A compass needle has to hang and turn on a fixed point with as little friction as possible, for years. The point is yours to design.

It stands in a 1.2 mm hole through a plastic boss, 3 mm long. From the boss's lower face, the needle's bearing must sit at 5.6 mm. That bearing is a brass hollow with a seat of 0.2 mm radius; it opens to 2.2 mm at its mouth, 1.6 mm below the seat. The needle and its cap weigh under 0.3 g. They tilt up to 9 degrees and must touch only at the tip.

In a dropped product the needle can jump 0.6 mm and land back on the point. Nothing may show below the boss. The pivot stands on the needle's own turning axis. Annual quantity is 200,000.

Friction depends on a small tip that stays small, so the pivot is stainless steel 420, hardened, with its cone ground and polished. This steel is magnetic, but on the turning axis it favours no heading.

The tip's radius is about 0.02 mm, a tenth of the seat's, so the two touch at one small spot. A cone of about 60 degrees backs it against landings better than a slender needle point would.

The pin is 5.6 mm long and sits flush with the boss's lower face. Its lower 3 mm is knurled to grip the whole hole. Above that the shank is 1.1 mm. At 9 degrees of tilt the hollow's mouth shifts 1.6 x sin 9° = 0.25 mm, and 0.55 + 0.25 = 0.8 mm is still inside its 1.1 mm radius.

The model, in FreeCAD:

```python
"""Pivot."""

import FreeCAD as App
import Part
from FreeCAD import Vector

PIN_PLAY = 0.1
PIN_PRESS = 0.01
CUP_BOSS_H = 3
PIVOT_D, PIVOT_L, POINT_L, POINT_R = 1.2, 5.6, 0.9, 0.02  # the polished 60 degree point is ball-ended, and drawn as a tiny flat


def turned(*points):
    """The solid of revolution of an outline of (r, z) points."""
    outline = [Vector(r, 0, z) for r, z in points]
    face = Part.Face(Part.makePolygon(outline + outline[:1]))
    return face.revolve(Vector(0, 0, 0), Vector(0, 0, 1), 360)


def pin_outline(hole_d, length, knurl_l, point_l, point_r):
    """A pin that is knurled at its foot to grip a hole, and is free in it beyond."""
    grip, shank = (hole_d + PIN_PRESS) / 2, (hole_d - PIN_PLAY) / 2
    return [(0, 0), (grip, 0), (grip, knurl_l), (shank, knurl_l + 0.2), (shank, length - point_l), (point_r, length), (0, length)]


result = turned(*pin_outline(PIVOT_D, PIVOT_L, CUP_BOSS_H, POINT_L, POINT_R))
Part.show(result)
```
